Where a 12 mm floating cable leaves the top of a pool robot, something must ease its bend as the robot turns and is hauled in; the pull itself is taken by a clamp further inside. Measured from the upper rim of the cable's hole, the hole is 21 mm across at the top and 20.7 mm at its lower end, 8 mm down, in a rim 27 mm across outside; below it the shell is open. The shell's dome is the highest point of a flooded body and must lose its air here. The part is fitted after the shell, sliding down the cable, in sun and chlorinated water, 30,000 a year.

A sleeve that bends with the cable and lives outdoors in pool water is a job for EPDM, pressed round a core pin. The bore is 12.2 mm, so it slides down the cable.

A shank of 20.1 mm fills the hole, and below it a barb of 21.9 mm snaps out 0.6 mm past the hole's edge all round. A 24 mm flange stops the sleeve on the rim.

Above, it stands 32 mm high and tapers by 4 degrees. Four deep grooves leave 1.5 mm of rubber round the bore, so the sleeve flexes in steps and the cable does not kink at the rim.

A plain plug would seal the dome and keep its air. Two flutes, 5 mm wide, therefore run up through barb, shank and flange and open into the lowest groove.

The part in CadQuery (millimetres):

```python
"""Strain relief. Ribbed rubber sleeve that snaps into the cable hole and eases the cable's bend; two flutes through its barb, shank and flange vent the dome"""

import math
import cadquery as cq

CABLE_HOLE_D = 21
CABLE_D = 12
BEZEL_D, BEZEL_Z, COLLAR_Z = 27, 260, 252  # outside diameter of the cable hole's rim, and the heights of the hole's top and lower end on the robot
RELIEF_H, RELIEF_RIBS, RELIEF_BARB = 32, 4, 0.6
RELIEF_VENT = 5  # width of the two flutes that let the dome's air out


def tan(degrees):
    return math.tan(math.radians(degrees))


def turned(*section):
    """A round body from its section, as radius and height."""
    return cq.Workplane("XZ").polyline(section).close().revolve(360, (0, 0, 0), (0, 1, 0))


bore, shank, grip = CABLE_D / 2 + 0.1, CABLE_HOLE_D / 2 - 0.45, BEZEL_Z - COLLAR_Z + 0.1
barb, pitch = CABLE_HOLE_D / 2 - 0.15 + RELIEF_BARB, RELIEF_H / (RELIEF_RIBS + 1)
taper = lambda z: CABLE_HOLE_D / 2 + 0.5 - z * tan(4)

relief = turned((bore, -grip - 4), (bore + 2.5, -grip - 4), (barb, -grip - 0.6), (barb, -grip), (shank, -grip), (shank, 0), (taper(0) + 1, 0), (taper(0) + 1, 1.5), (taper(2), 2),
                (taper(RELIEF_H - 1), RELIEF_H - 1), (taper(RELIEF_H) - 1, RELIEF_H), (bore, RELIEF_H))
for z in (pitch * (k + 1) for k in range(RELIEF_RIBS)):
    relief = relief.cut(turned((bore + 1.5, z - 0.8), (BEZEL_D / 2, z - 1.4), (BEZEL_D / 2, z + 1.4), (bore + 1.5, z + 0.8)))

vent_y = bore + 1.6 + RELIEF_VENT / 2
flutes = (
    cq.Workplane("XY", origin=(0, 0, -grip - 4))
    .pushPoints([(0, vent_y), (0, -vent_y)])
    .rect(RELIEF_VENT, RELIEF_VENT)
    .extrude(grip + 4 + pitch)
)
relief = relief.cut(flutes)

result = relief
```
